Between a drone's skid, a thin carbon tube of 22 mm outside and 20 mm inside, and the 26.1 mm bore of the leg fitting that holds it at mid-length, a liner is needed that keeps the fitting's edges from biting into the tube. The fitting's sides slant, so along the skid its bore measures 35.7 mm from edge to edge at the top, where a landing presses, and only 11.4 mm at the bottom. On landing each half of the skid is pushed up with about 215 N, some 290 mm from the middle, and bends like a spring. All three parts are bonded together outdoors for life, and a 3 mm spring pin crosses them at the middle. Plan for 160 a year.

The tube bends hardest where its support ends, and a sharp edge there would crush a 1 mm carbon wall. So the liner is longer than the fitting: 54 mm, which lets it stand out about 9 mm at each side along the top, where the load bears, and 21 mm along the bottom. Over the last 3 mm its outside tapers from 26 to 24.4 mm, so it grows more yielding towards the end and hands the load over gradually.

It is a plain turned ring in 6061, with a wall of just under 2 mm. The bore is 22.1 mm and the outside 26 mm, which leaves 0.1 mm on the diameter for glue in both joints. Small lead-ins at the bore's ends help the tube in without scraping off the adhesive.

One 3 mm hole goes through both walls at the middle for the spring pin, which centres the skid while the glue sets. Tumbling removes burrs, and anodising keeps the aluminium from corroding against the carbon.

The part in build123d (millimetres):

```python
"""Skid sleeve."""

from build123d import *

LEAD_IN = 0.4
GLUE = 0.1
SKID_D = 22
TEE_SLEEVE = (26, 54)
LOCATING_PIN = (3, 1.8)


def turned(profile, axis=Axis.Z):
    """A round piece from its half section: (radius, z) about Z, or (x, radius) about X."""
    with BuildPart() as piece:
        with BuildSketch(Plane.XZ):
            Polygon(*profile, align=None)
        revolve(axis=axis)
    return piece.part


SLEEVE_OUTSIDE = [(TEE_SLEEVE[0] / 2 - 0.8, TEE_SLEEVE[1] / 2), (TEE_SLEEVE[0] / 2, TEE_SLEEVE[1] / 2 - 3)]  # of one end
SLEEVE_INSIDE = [((SKID_D + GLUE) / 2 + LEAD_IN, TEE_SLEEVE[1] / 2), ((SKID_D + GLUE) / 2, TEE_SLEEVE[1] / 2 - LEAD_IN)]

end = [*SLEEVE_OUTSIDE[::-1], *SLEEVE_INSIDE]
with BuildPart() as sleeve:
    add(turned([*end, *[(r, -z) for r, z in end[::-1]]]))
    with Locations(Plane.YZ):
        Cylinder(LOCATING_PIN[0] / 2, TEE_SLEEVE[1], mode=Mode.SUBTRACT)

result = sleeve.part
```
